A small air cylinder would slam into its ends at full flow. Each of its two ports therefore gets a fixed restriction; with two in a gripper and 1,200 grippers, that is 2,400 a year.
- Passage: equal to a 0.4 mm hole, in both directions
- Seat: 2 mm H7, 2 mm deep, in the floor of the port, with a conical mouth of 2.5 mm; a 1.5 mm duct continues behind it
- Way in: through the port's thread, the smaller one M3 with a 2.5 mm core
- Space above the seat: 2.7 mm, up to the fitting's stud
- Up to 8 bar across it, either way
- No air may pass round it, and no burr may narrow the hole

Eight bar on a 2 mm seat pushes with 0.8 × 3.14 = 2.5 N, so a press fit holds and seals this plug without thread or glue. I make it 2.03 mm across, 0.03 tight, from free-cutting brass, which takes a clean 0.4 mm hole.

The nose tapers to 1.7 mm over 0.7 mm. It finds the seat at the bottom of a threaded port, yet is still wider than the 1.5 mm duct, so the throttle stops on that shoulder. At 2.5 mm long it stands 0.5 mm proud of the seat, well below the fitting.

Both ends of the orifice open in a 90° cone of 1 mm. The cones remove the burrs that would change the flow, and the one at the rear centres the throttle on its press mandrel.

The part in CadQuery (millimetres):

```python
"""Throttle. Stands on its nose at z = 0; the cone in its other end centres it on the press mandrel"""

import cadquery as cq

ORIFICE, ORIFICE_MOUTH = 0.4, 1
THROTTLE_D, THROTTLE_LENGTH, THROTTLE_NOSE_D, THROTTLE_NOSE = 2.03, 2.5, 1.7, 0.7


def sink(body, workplane, diameter, mouth, depth):
    """A hole with a 90 degree countersink, at the origin of the workplane."""
    return body.copyWorkplane(workplane).cskHole(diameter, mouth, 90, depth)


throttle = (
    cq.Workplane("XZ")
    .polyline([
        (0, 0), (THROTTLE_NOSE_D / 2, 0), (THROTTLE_D / 2, THROTTLE_NOSE),
        (THROTTLE_D / 2, THROTTLE_LENGTH), (0, THROTTLE_LENGTH)])
    .close()
    .revolve(360, (0, 0, 0), (0, 1, 0))
)
for end in (cq.Workplane("YX"), cq.Workplane("XY", origin=(0, 0, THROTTLE_LENGTH))):
    throttle = sink(throttle, end, ORIFICE, ORIFICE_MOUTH, THROTTLE_LENGTH / 2)

result = throttle
```
